- Ties a strap's wire ring to a splint shell.
- Datum: the rivet in the shell, which needs a 3.2 mm hole and has a cap 9 mm across.
- The ring's bar lies 13 mm from the rivet, along the shell. Its wire is 2.5 mm thick, and the ring is 20.5 mm wide inside.
- The ring must swing freely, so that the strap finds its own direction.
- The worst of the four places is at the wrist: about 130 N when all digits are held shut at full pressure.
- It lies near warm skin and gets damp.
- Four in each splint, 160 a year.

A strip of webbing folded round the bar is hinge and anchor in one. It is 20 mm wide, to fill the ring without jamming, and 1.2 mm thick.

Flat, it is about 50 mm long. Both ends reach 9 mm past the rivet and have a 3.2 mm hole, so one rivet clamps both layers. The rivet's cap has a radius of 4.5 mm, and the fabric runs on for as much again behind it, so that the hole doesn't tear out at the end.

At the hole, the two layers leave 2 x (20 - 3.2) x 1.2 = 40 mm² of fabric. The 130 N at the wrist puts 3.2 MPa on that, which is low for webbing. The layers are also sewn together, so the holes stay in line and the ring can't slip out before riveting.

CAD program (build123d, mm):

```python
"""Ring tab. Webbing folded round the ring's bar; the rivet stands along y at the origin."""

import cmath
import math
from build123d import *

WEB_W = 20
WEB_T = 1.2
RING_WIRE = 2.5
FOLD_R = (RING_WIRE + WEB_T) / 2
TAB_T = 2 * WEB_T + 0.05
TAB_HEAD, TAB_REACH = 9, 13  # from the rivet to the tab's end, and to the ring
RIVET_HOLE = 3.2


def belt(circles):
    """The straights (from, to) of a band that runs round circles (centre, radius; positive turns left), as complex numbers."""
    runs = []
    for (a, ra), (b, rb) in zip(circles, circles[1:]):
        heading = cmath.rect(1, cmath.phase(b - a) - math.asin((rb - ra) / abs(b - a)))
        runs.append((a - 1j * ra * heading, b - 1j * rb * heading))
    return runs


def band(circles, thickness):
    """The side view of such a band."""
    runs, xy = belt(circles), lambda p: (p.real, p.imag)
    with BuildSketch() as side:
        with BuildLine():
            for off in (thickness / 2, -thickness / 2):
                edge = [(a + (n := 1j * off * (b - a) / abs(b - a)), b + n) for a, b in runs]
                for a, b in edge:
                    Line(xy(a), xy(b))
                for (a, b), (c, _) in zip(edge, edge[1:]):
                    TangentArc(xy(b), xy(c), tangent=xy(b - a))
            for p, q in (runs[0], runs[-1][::-1]):
                n = 0.5j * thickness * (q - p) / abs(q - p)
                Line(xy(p + n), xy(p - n))
        make_face()
    return side.sketch


TAB_PATH = [(complex(-TAB_HEAD, WEB_T / 2), 0), (complex(TAB_REACH, WEB_T / 2 + FOLD_R), FOLD_R),
            (complex(TAB_REACH - 6, TAB_T - WEB_T / 2 + FOLD_R), -FOLD_R), (complex(-TAB_HEAD, TAB_T - WEB_T / 2), 0)]

with BuildPart() as tab:
    extrude(band(TAB_PATH, WEB_T), WEB_W / 2, both=True)
    Cylinder(RIVET_HOLE / 2, 6 * WEB_T, rotation=(90, 0, 0), mode=Mode.SUBTRACT)

result = tab.part
```
